- Covers and holds down the satellite receiver on a drone's top plate, and carries the video antenna. 3,000 a year.
- Datum: aircraft centre, top face of the plate; x right, distances aft, in mm.
- Receiver: 16 wide, 12 long, 4.6 high, centred 77.5 aft. It looks at the sky, and a 2 mm foam pad on it is to be squeezed by 0.5.
- M2 screws go down at x = ±10, 74.5 aft, into threaded posts under the plate.
- Antenna: a rubber boot 5.5 mm across at x = -11.8, 81.2 aft, beyond the plate's edge; its lead leaves downward. The antenna weighs 2.5 g and gets knocked in crashes.
- Ahead, a battery socket ends 70.05 aft. Behind, the bore of an antenna ring, on the centreline, starts 84.9 aft and must stay open.

The receiver must see satellites through its cover, so the cap is plastic. Polycarbonate takes the knocks in a thin wall.

The hood leaves 0.1 mm round the receiver and 6.1 mm of height: 4.6 for the receiver and 1.5 for the squeezed foam. With a 1.2 mm roof it is 7.3 mm high. Its walls, also 1.2 mm, run from 70.2 to 84.8 mm aft, which just fits between the socket and the ring's bore.

The screw bosses merge into the hood's sides and are as high as the roof, so the heads sit on top. The screws need nylon patches, since locking adhesive can crack polycarbonate.

The antenna's boot is pressed into a collar with a 5 mm bore, where 0.5 mm of squeeze holds it. A rib ties the collar to the left boss, so a pull on the antenna goes to a screw. The upright faces have 0.6° of draft and the cap parts at its rim.

The model, in build123d:

```python
"""Tail cap. A hood over the satellite module, between two screw bosses, with a collar for the video antenna."""

from build123d import *

M2_CLEAR = 2.2
TAIL_POST = (10, -74.5)
FOAM, FOAM_SQUEEZE = (10, 4, 2), 0.5
SATELLITE_Y, SATELLITE = -77.5, (16, 12, 4.6)
BOOT_AT = (-11.8, -81.2)
BOOT_D = 5
CAP_WALL, CAP_ROUND, GLUE, DRAFT = 1.2, 0.5, 0.1, 0.6
HOOD_ROOM = SATELLITE[2] + FOAM[2] - FOAM_SQUEEZE
HOOD_H = HOOD_ROOM + CAP_WALL


def pairs(*spots):
    """Each place and its twin on the left side."""
    return [(side * x, y) for x, y in spots for side in (1, -1)]


def cap_room():
    with BuildPart() as room:
        with BuildSketch(), Locations((0, SATELLITE_Y)):
            RectangleRounded(SATELLITE[0] + 2 * GLUE, SATELLITE[1] + 2 * GLUE, CAP_ROUND)
        extrude(amount=HOOD_ROOM, taper=DRAFT)
        fillet(room.faces().sort_by(Axis.Z)[-1].edges(), CAP_ROUND - GLUE)
    return room.part


boss = M2_CLEAR + 2 * CAP_WALL
with BuildPart() as cap:
    with BuildSketch():
        with Locations((0, SATELLITE_Y)):
            RectangleRounded(SATELLITE[0] + 2 * (GLUE + CAP_WALL), SATELLITE[1] + 2 * (GLUE + CAP_WALL), CAP_ROUND + CAP_WALL)
        with Locations((0, TAIL_POST[1])):
            SlotCenterToCenter(2 * TAIL_POST[0], boss)
        with Locations((-TAIL_POST[0], TAIL_POST[1])):  # ties the collar to the left boss
            Rectangle(boss - CAP_WALL / 2, TAIL_POST[1] - BOOT_AT[1], align=(Align.CENTER, Align.MAX))
        with Locations(BOOT_AT):
            Circle(BOOT_D / 2 + CAP_WALL)
    extrude(amount=HOOD_H, taper=DRAFT)
    add(cap_room(), mode=Mode.SUBTRACT)
    with BuildSketch():
        with Locations(*pairs(TAIL_POST)):
            Circle(M2_CLEAR / 2)
        with Locations(BOOT_AT):
            Circle(BOOT_D / 2)
    extrude(amount=HOOD_H, taper=-DRAFT, mode=Mode.SUBTRACT)

result = cap.part
```
